- One hand lifts a window robot by this neck, and may pull against 72 N of suction.
- Heights z are from the glass; x and y from the body's centre; mm.
- Below: a recess in the shell, floor at z = 75.5, a rounded oblong 88.2 x 43.2. Its floor has an opening 46 x 32 with round ends.
- Above: a rim 107 x 62 outside, from z = 94.5. A step in its underside, 1.5 in from the edge and 1.2 deep, locates it.
- A cap over the rim has four posts, 5.8 across, that end at z = 88 over (±32, ±8). Screws of 2.9 mm come up from below the shell into them.
- A fan motor, 28 across, stands on the centre line up to z = 87. Warm air passes it and must get out near the top.
- Fingers need a hold under the rim.
- Quantity: 50,000 a year.

The hand needs an overhang, the motor needs air, and the screws need a path from shell to cap. The neck therefore flares from 88 x 43 mm at its foot to 106 x 61 mm under the rim. That gives the fingers about 9 mm to hook under.

ABS is tough enough for a handled part and moulds in white. Because the neck only widens upward, it parts at its wide end and both inside and outside draw freely. The wall is 2.3 mm measured level, about 1.8 mm square to the steepest part of the flare, and the floor 2 mm, with the shell's 46 x 32 mm opening repeated in it.

Four 6 mm posts rise from the floor to z = 88 and meet the cap's posts. A pull on the flare then goes through them into the screws, 72 / 4 = 18 N each, and largely bypasses the rim.

One slot of 35 x 2.4 mm in each end lets the air out, under the rim where it is shaded from above. Each needs a slide. A tongue 1 mm high locates the rim.

CAD program (build123d, mm):

```python
"""Grip neck."""

import math
from build123d import *

PLATE = 2
DRAFT = 1
CLEAR = 3.3
BOSS = 6
GRIP = (53.5, 31, 43, 24.5, 17)
SEAT_Z = 75.5
RIM_Z = 94.5
NECK = [(SEAT_Z, 9.5), (78.5, 9.2), (81.5, 8.3), (84.5, 6.6), (88, 3.9), (91.5, 1.6), (RIM_Z, 0.4)]  # height, inset
EXHAUST = (35, 2.4, 88.8)  # width, height, z
NECK_OPENING = (46, 32)
GRIP_SCREWS, GRIP_BOSS_Z = [(x, y) for x in (-32, 32) for y in (-8, 8)], 88


def tan(degrees):
    return math.tan(math.radians(degrees))


def polar(r, degrees):
    return Vector(r, 0).rotate(Axis.Z, degrees)


def centres(shape):
    """A plan's corner centre, and the radius of its side: hollow if positive."""
    half_l, half_w, end_r, corner_r, turn = shape
    corner = Vector(half_l - end_r, 0) + polar(end_r - corner_r, turn)
    rise = half_w - corner.Y
    return corner, (corner.X ** 2 + rise ** 2 - corner_r ** 2) / (2 * (corner_r - rise))


def plan(shape, z, inset):
    """Eight tangent arcs."""
    half_l, half_w, _, corner_r, turn = shape
    corner, side_r = centres(shape)
    first, last = polar(1, turn), ((Vector(0, half_w + side_r) - corner) * side_r).normalized()
    a, b, c = (corner + way * (corner_r - inset) for way in (first, (first + last).normalized(), last))
    at = lambda p, x, y: Vector(p.X * x, p.Y * y, z)
    arcs = [(at(a, s, -1), (s * (half_l - inset), 0, z), at(a, s, 1)) for s in (1, -1)]
    arcs += [(at(c, 1, s), (0, s * (half_w - inset), z), at(c, -1, s)) for s in (1, -1)]
    arcs += [(at(a, x, y), at(b, x, y), at(c, x, y)) for x in (1, -1) for y in (1, -1)]
    return Wire([Edge.make_three_point_arc(*points) for points in arcs])


def skin(shape, rows, ruled=True):
    """A solid through a plan at rows of height and inset."""
    return Solid.make_loft([plan(shape, z, inset) for z, inset in rows], ruled)


def post(at, root, tip, d, draft=DRAFT):
    """A boss or core pin along z, d across at its tip."""
    plane = Plane((*tuple(at)[:2], root), x_dir=(1, 0, 0), z_dir=(0, 0, tip - root))
    if not draft:
        return Solid.make_cylinder(d / 2, abs(tip - root), plane)
    return Solid.make_cone(d / 2 + abs(tip - root) * tan(draft), d / 2, abs(tip - root), plane)


def drafted(outline, root, tip, draft=DRAFT):
    """A prism along z with the outline at its tip; the outline is a function of how far it is grown."""
    return Solid.make_loft([outline(abs(tip - root) * tan(draft)).moved(Pos(0, 0, root)), outline(0).moved(Pos(0, 0, tip))], True)


def span(middle, width):
    return middle - width / 2, middle + width / 2


def oval(a, b, r):
    a, b = Vector(a), Vector(b)
    along = (b - a).normalized() * r
    side = along.rotate(Axis.Z, -90)
    return Wire([Edge.make_line(a + side, b + side), Edge.make_three_point_arc(b + side, b + along, b - side),
                 Edge.make_line(b - side, a - side), Edge.make_three_point_arc(a - side, a - along, a + side)])


def lug(a, b, r, root, tip, draft=DRAFT):
    """A drafted pad or slot with round ends about a and b."""
    return drafted(lambda grow: oval(a, b, r + grow), root, tip, draft)


def facing(origin, way):
    """A place on a wall: z points out of it and y up."""
    return Location(Plane(origin, x_dir=Vector(0, 0, 1).cross(Vector(way)), z_dir=way))


def neck_body(depth):
    return skin(GRIP, [(z, inset + depth) for z, inset in NECK], False)


def exhaust_slot(side, grow=0.0):
    width, height, z = EXHAUST
    ends = span(0, width - height)
    return lug((ends[0], 0), (ends[1], 0), height / 2 + grow, 35, 0, 0.5).moved(facing((side * 37, 0, z), (side, 0, 0)))


with BuildPart() as room:
    add(neck_body(2.3))
    split(bisect_by=Plane.XY.offset(SEAT_Z + PLATE))
with BuildPart() as neck:
    add(neck_body(0))
    add(skin(GRIP, [(RIM_Z, 1.6), (RIM_Z + 1, 1.65)]))
    add([room.part, skin(GRIP, [(RIM_Z, NECK[-1][1] + 2.3), (RIM_Z + 2, NECK[-1][1] + 2.25)])], mode=Mode.SUBTRACT)
    add([exhaust_slot(side) for side in (-1, 1)], mode=Mode.SUBTRACT)
    add([post(at, SEAT_Z + 1, GRIP_BOSS_Z, BOSS) for at in GRIP_SCREWS])
    add([post(at, SEAT_Z, GRIP_BOSS_Z, CLEAR - 0.1, 0.5) for at in GRIP_SCREWS], mode=Mode.SUBTRACT)
    with BuildSketch(Plane.XY.offset(SEAT_Z)):
        SlotOverall(*NECK_OPENING)
    extrude(amount=PLATE, mode=Mode.SUBTRACT)

result = neck.part
```
